Closes a servo motor's stator; carries the sliding bearing and the resolver. z runs rearward from the stator face, y up; "×4" means quarter turns.

- Stator: bore 141 H7 for 2, then 140.4; 3 mm pin (40.5, 65), 5.4 in; M6 screws (34, 69.5) ×4, heads seated at z 48. Winding reaches z 15, its plug z 33.
- Bearing 62 × 16 from z 31.5, plus 3.5 of spring and shim; 530 N.
- Resolver: 52.4 pilot, seat z 64, turnable; M4 screws at radius 32, 30°/150°/270°.
- Housing: face z 56, bore 133 × 3.5; M5 (−34, 69.5) ×4, tips z 45.5; 3 mm pin (−40.5, 65), 4.5 in.
- Connector: M20 × 1.5, seat 76.8 up, x −17, z 13.5.
- M4 earth screw, radius 48, 45°.
- Radius 52, 5 mm wall: 9 mm grommet at 292.5°, 3 mm foot at 22.5°.
- Mounting-screw heads pass 74.5 from the axis.

Splash; 12,000 yearly.

Bearing and resolver must share the stator's axis, so I put both seats in one piece and bore them with the centring rim. Die-cast A380 gives the many bosses and pockets at this volume.

The outer wall is about 6 mm and its corners fall back to 74.2 mm from the axis, just inside the passing screw heads. A 5 mm floor with eight ribs carries a 72 mm hub, 5 mm thick round the bearing. The 62 mm seat ends at z 51, and the step down to the 52.4 mm resolver bore is the spring's floor.

The resolver's seat stands 8 mm behind the housing face, with three pads for its clamping screws. The M6 heads lie in open pockets 8 mm deep, so they stay below the rear face. The M5 holes are tapped 14 deep for 10.5 mm of screw. A 28 mm spot face gives the connector's seal a flat seat.

CAD program (build123d, mm):

```python
"""Rear shield."""

from math import cos, radians, sin, tan
from build123d import *

HALF = 77.5
SHOULDER_X, FLANK_LEAN, SHOULDER_R, VALLEY_R = 39.5, 26, 9, 12
STACK_AT = 44
REAR_AT = 122
HOUSING_AT = 178
REAR_L = HOUSING_AT - REAR_AT
FLANGE_CORNERS = 186
STOCK, BORE_STOCK, LEAD_IN = 0.5, 0.3, 0.5
DRAFT_OUT = 0.8
DRAFT_IN, DRAFT_SHORT, DRAFT_CORE = 1.5, 3, 1.2
WALL = 5
BODY_WALL = 6
ROOT_R = 1
ROOM_R = 68
REAR_BOSS = (26.5, 62, 7)
RIM_D, RIM_H, RIM_PAD_W, PILOT_PLAY = 141, 2.3, 12, 0.04  # centring rims in the stack
RIBS, RIB_T, RIB_GAP = 8, 3.5, 5
TIE_XY, HOUSING_XY = (34, 69.5), (-34, 69.5)
POCKET_R, POCKET_L = 5.6, 8
HOUSING_TAP = 14
CLAMP_TAP = 9.5
EARTH_TAP = 12
PITCH = {2.5: 0.45, 4: 0.7, 5: 0.8, 6: 1, 8: 1.25, 12: 1.75}
TAP_DRILL = {4: 3.3, 5: 4.2, 6: 5, 8: 6.8, 12: 10.2}
CLEARANCE = {4: 4.5, 5: 5.5, 6: 6.6}
DRILL_ANGLE, TAP_RUN_OUT = 140, 2
DOWEL_XY, HOUSING_DOWEL_XY = (40.5, 65), (-40.5, 65)
DOWEL_D = 3
DOWEL_DEPTH = 6.5
HOUSING_DOWEL_DEPTH = 4.5
REAR_BEARING = (30, 62, 16, 9.5, 9)
REAR_HUB_D, REAR_HUB_AT, REAR_FLOOR = 72, 30, REAR_L - WALL
PILOT_D, PILOT_H, PILOT_WALL = 133, 3, 3.5  # for the resolver housing
SEAT_BOSS_D, SEAT_AT = 60, REAR_L + 8  # resolver seat
EARTH_R, EARTH_ANGLE, EARTH_BOSS_D, BOSS_D = 48, 45, 8, 10
WINDOW_R, WINDOW_ANGLE, WINDOW_D = 52, 292.5, 9
FOOT_ANGLE = 22.5
FOOT_D = 3
RESOLVER_D = 52.4
CLAMP_R = 32
CLAMP_ANGLES = (30, 150, 270)
POWER = (-17, 135.5, 17)
PORT_Y, PORT_SPOT_D = 76.8, 28
PORT_THREAD = 20


def polar(r, angle):
    return r * cos(radians(angle)), r * sin(radians(angle))


def turned(points, angle):
    """The points turned about the axis; a corner keeps its radius."""
    c, s = polar(1, angle)
    return [(x * c - y * s, x * s + y * c, *rest) for x, y, *rest in points]


def pinwheel(*points):
    return [p for k in range(4) for p in turned(points, 90 * k)]


def rounded(corners):
    """A face through corners (x, y) or (x, y, radius)."""
    with BuildSketch() as face:
        Polygon(*[c[:2] for c in corners], align=None)
        for radius in sorted({c[2] for c in corners if len(c) > 2}):
            spots = [Vector(c[:2]) for c in corners if c[2:] == (radius,)]
            fillet([v for v in face.vertices() if any((Vector(v) - s).length < 1e-4 for s in spots)], radius)
    return face.sketch


def spun(corners, arc=360):
    """A solid of revolution about z through corners (r, z) or (r, z, radius)."""
    with BuildPart() as solid:
        with BuildSketch(Plane.XZ):
            add(rounded(corners))
        revolve(axis=Axis.Z, revolution_arc=arc)
    return solid.part


def drafted(sketch, start, end, angle, tip_r=0):
    """A prism that narrows from z = start to z = end, where its edge may be rounded."""
    with BuildPart() as solid:
        with BuildSketch(Plane.XY.offset(start)):
            add(sketch)
        extrude(amount=end - start)
        walls = [face for face in solid.faces() if abs(face.normal_at().Z) < 0.5]
        draft(walls, Plane((0, 0, start), z_dir=(0, 0, end - start)), angle)
        if tip_r:
            fillet(solid.edges().group_by(Axis.Z)[-1 if end > start else 0], tip_r)
    return solid.part


def lean(length, angle):
    return abs(length) * tan(radians(angle))


def core_pin(d, start, end, angle=DRAFT_SHORT):
    """The room of a tapered die pin, d across at its tip."""
    return spun([(0, start), (d / 2 + lean(end - start, angle), start), (d / 2, end), (0, end)])


def drilled_depth(thread, depth):
    return depth + TAP_RUN_OUT * PITCH[thread]


def point_length(d):
    return d / 2 / tan(radians(DRILL_ANGLE / 2))


def drilled_hole(d, depth, face, way):
    """A blind hole from z = face, with the drill's point."""
    return spun([(0, face), (d / 2, face), (d / 2, face + way * depth), (0, face + way * (depth + point_length(d)))])


def tapped_hole(thread, depth, face, way):
    """A blind tapped hole from z = face, with the drill's run-out and point."""
    r, end = TAP_DRILL[thread] / 2, drilled_depth(thread, depth)
    rows = [(0, 0), (thread / 2, 0), (thread / 2, depth), (r, depth), (r, end), (0, end + point_length(2 * r))]
    return spun([(x, face + way * z) for x, z in rows])


def shoulder_x(inset):
    return SHOULDER_X - inset * tan(radians(45 - FLANK_LEAN / 2))


def flank_x(y, inset):
    return shoulder_x(inset) + lean(HALF - inset - y, FLANK_LEAN)


def body_corners(inset=0):
    half, x = HALF - inset, shoulder_x(inset)
    valley = flank_x(0, inset) / (1 + lean(1, FLANK_LEAN))
    return pinwheel((half, x, SHOULDER_R - inset), (valley, valley, VALLEY_R + inset), (x, half, SHOULDER_R - inset))


def room_section(tie_boss, housing_boss=None):
    """The inside of a casting follows its outside, and passes round the screws' bosses in its shoulders."""
    corners, top = body_corners(BODY_WALL), HALF - BODY_WALL
    way = lambda boss: [(flank_x(boss[1], BODY_WALL), boss[1], 4), boss, (boss[0], top, 2)] if boss else [(*corners[2][:2], 4)]
    return rounded(pinwheel(corners[1], *way(tie_boss), *[(-x, y, r) for x, y, r in way(housing_boss)[::-1]]))


def rim_pads(face, top):
    """Stock for the centring rim, which stands in the four valleys only."""
    with BuildPart() as pads:
        with PolarLocations(RIM_D / 2, 4, 45):
            Box(RIM_PAD_W, RIM_PAD_W, 4 * STACK_AT)
        add(core_pin(RIM_D + 2 * BORE_STOCK, face, top), mode=Mode.INTERSECT)
    return pads.part


def screw_pockets(xy, length):
    """The open pockets round four screw heads, in the shoulders at the rear of a casting."""
    r, side = POCKET_R + lean(POCKET_L, DRAFT_SHORT), 1 if xy[0] > 0 else -1
    x, y = abs(xy[0]) - r, xy[1] - r
    pocket = [(side * x, y, r), (side * (x + 25), y), (side * (x + 25), y + 20), (side * x, y + 20)]
    return [drafted(rounded(turned(pocket, 90 * k)), length + STOCK, length - POCKET_L, DRAFT_SHORT) for k in range(4)]


def rib(floor, top, reach):
    """A drafted rib along x, from the hub to the wall, with its foot sunk into the floor."""
    root, sunk = RIB_T / 2 + lean(top - floor, DRAFT_IN), floor + (1 if top < floor else -1)
    side = [(root + 2, sunk), (root + 2, floor), (root, floor, ROOT_R), (RIB_T / 2, top, ROOT_R)]
    with BuildPart() as solid:
        with BuildSketch(Plane.YZ.offset(reach[0])):
            add(rounded(side + [(-y, *rest) for y, *rest in side[::-1]]))
        extrude(amount=reach[1] - reach[0])
    return solid.part


def port(x, z):
    """Spot face and M20 x 1.5 thread for a connector."""
    seat = Plane((x, PORT_Y, z), x_dir=(1, 0, 0), z_dir=(0, 1, 0))
    return seat * spun([(0, 2), (PORT_SPOT_D / 2, 2), (PORT_SPOT_D / 2, 0), (PORT_THREAD / 2, 0), (PORT_THREAD / 2, -20), (0, -20)])


def rear_shield_casting():
    face, back, hub_r, hub_top = -STOCK, REAR_L + STOCK, REAR_HUB_D / 2, REAR_HUB_AT - STOCK
    rim_top, pilot_top, seat_top = face - RIM_H, back + PILOT_H, SEAT_AT + STOCK
    with BuildPart() as casting:
        add(drafted(rounded(body_corners()), face, back, DRAFT_OUT))
        add(rim_pads(face, rim_top))
        add(core_pin(PILOT_D + 2 * BORE_STOCK, back, pilot_top))
        add(spun([(0, REAR_L), (PILOT_D / 2 - PILOT_WALL - 0.4, REAR_L, 1), (PILOT_D / 2 - PILOT_WALL, pilot_top), (0, pilot_top)]), mode=Mode.SUBTRACT)
        add(drafted(room_section(REAR_BOSS), rim_top, REAR_FLOOR, DRAFT_IN, ROOT_R), mode=Mode.SUBTRACT)
        # Bearing hub, ribs, and the bosses for the earth screw and the housing's screws
        root = hub_r + lean(REAR_FLOOR - hub_top, 2)
        add(spun([(0, REAR_FLOOR + 1), (root + 3, REAR_FLOOR + 1), (root + 3, REAR_FLOOR), (root, REAR_FLOOR, ROOT_R), (hub_r, hub_top), (0, hub_top)]))
        with PolarLocations(0, RIBS):
            add(rib(REAR_FLOOR, REAR_HUB_AT + RIB_GAP, (hub_r - 1, HALF - WALL - 0.5)))
        with Locations(polar(EARTH_R, EARTH_ANGLE)):
            add(core_pin(EARTH_BOSS_D, REAR_FLOOR + 1, hub_top, 2))
            add(core_pin(4, REAR_L, REAR_L - 10), mode=Mode.SUBTRACT)
        with Locations(*pinwheel(HOUSING_XY)):
            add(core_pin(BOSS_D + 1, REAR_FLOOR + 1, REAR_L - HOUSING_TAP - 4, 2))
        # Resolver seat with three pads for the clamps
        add(core_pin(SEAT_BOSS_D, REAR_L - 1, seat_top))
        pad = [(SEAT_BOSS_D / 2 - 3, -BOSS_D / 2), (CLAMP_R + 10, -BOSS_D / 2, 3), (CLAMP_R + 10, BOSS_D / 2, 3), (SEAT_BOSS_D / 2 - 3, BOSS_D / 2)]
        for angle in CLAMP_ANGLES:
            add(drafted(rounded(turned(pad, angle)), REAR_L - 1, seat_top, DRAFT_SHORT))
        # Cored seats, holes and pockets
        seat_r, seat_end = REAR_BEARING[1] / 2 - BORE_STOCK, REAR_FLOOR - STOCK
        add(spun([(0, hub_top), (seat_r, hub_top), (seat_r - lean(seat_end - hub_top, DRAFT_CORE), seat_end, 1), (0, seat_end)]), mode=Mode.SUBTRACT)
        add(core_pin(RESOLVER_D - 2, seat_top, seat_end), mode=Mode.SUBTRACT)
        with Locations(polar(WINDOW_R, WINDOW_ANGLE)):
            add(core_pin(WINDOW_D, REAR_L, REAR_FLOOR), mode=Mode.SUBTRACT)
        add(screw_pockets(TIE_XY, REAR_L), mode=Mode.SUBTRACT)
        with Locations(*pinwheel(TIE_XY)):
            add(core_pin(CLEARANCE[6], face, REAR_L - POCKET_L, DRAFT_CORE), mode=Mode.SUBTRACT)
        with Locations(*pinwheel(HOUSING_XY)):
            add(core_pin(3, back, back - 12, 2.5), mode=Mode.SUBTRACT)
        with Locations(*[polar(CLAMP_R, angle) for angle in CLAMP_ANGLES]):
            add(core_pin(2.5, seat_top, seat_top - 7), mode=Mode.SUBTRACT)
    return casting.part


rim, pilot, seat, bore, out = (RIM_D - PILOT_PLAY) / 2, (PILOT_D - PILOT_PLAY) / 2, REAR_BEARING[1] / 2, RESOLVER_D / 2, FLANGE_CORNERS
pilot_top, inner = REAR_L + PILOT_H, EARTH_R + BOSS_D
with BuildPart() as shield:
    add(rear_shield_casting())
    # Face and centring rim for the stack
    add(spun([(ROOM_R - 2, -RIM_H), (rim - LEAD_IN, -RIM_H), (rim, LEAD_IN - RIM_H), (rim, 0), (out, 0), (out, -RIM_H - 1), (ROOM_R - 2, -RIM_H - 1)]),
        mode=Mode.SUBTRACT)
    # Hub face, bearing seat, resolver seat and its face
    add(spun([(0, REAR_HUB_AT - 1), (inner, REAR_HUB_AT - 1), (inner, REAR_HUB_AT), (seat + LEAD_IN, REAR_HUB_AT), (seat, REAR_HUB_AT + LEAD_IN),
              (seat, REAR_FLOOR), (bore, REAR_FLOOR),
              (bore, SEAT_AT - LEAD_IN), (bore + LEAD_IN, SEAT_AT), (inner, SEAT_AT), (inner, SEAT_AT + 1), (0, SEAT_AT + 1)]), mode=Mode.SUBTRACT)
    # Face and pilot for the resolver housing
    add(spun([(inner, pilot_top), (pilot - LEAD_IN, pilot_top), (pilot, pilot_top - LEAD_IN), (pilot, REAR_L), (out, REAR_L), (out, pilot_top + 1),
              (inner, pilot_top + 1)]), mode=Mode.SUBTRACT)
    with Locations(*pinwheel(HOUSING_XY)):
        add(tapped_hole(5, HOUSING_TAP, REAR_L, -1), mode=Mode.SUBTRACT)
    with Locations(*[polar(CLAMP_R, angle) for angle in CLAMP_ANGLES]):
        add(tapped_hole(4, CLAMP_TAP, SEAT_AT, -1), mode=Mode.SUBTRACT)
    with Locations(polar(EARTH_R, EARTH_ANGLE)):
        add(tapped_hole(4, EARTH_TAP, REAR_HUB_AT, 1), mode=Mode.SUBTRACT)
    with Locations(DOWEL_XY):
        add(drilled_hole(DOWEL_D, DOWEL_DEPTH, 0, 1), mode=Mode.SUBTRACT)
    with Locations(HOUSING_DOWEL_XY):
        add(drilled_hole(DOWEL_D, HOUSING_DOWEL_DEPTH, REAR_L, -1), mode=Mode.SUBTRACT)
    with Locations((*polar(WINDOW_R, FOOT_ANGLE), REAR_L)):
        Hole(FOOT_D / 2, WALL + 1)
    add(port(POWER[0], POWER[1] - REAR_AT), mode=Mode.SUBTRACT)

result = shield.part
```
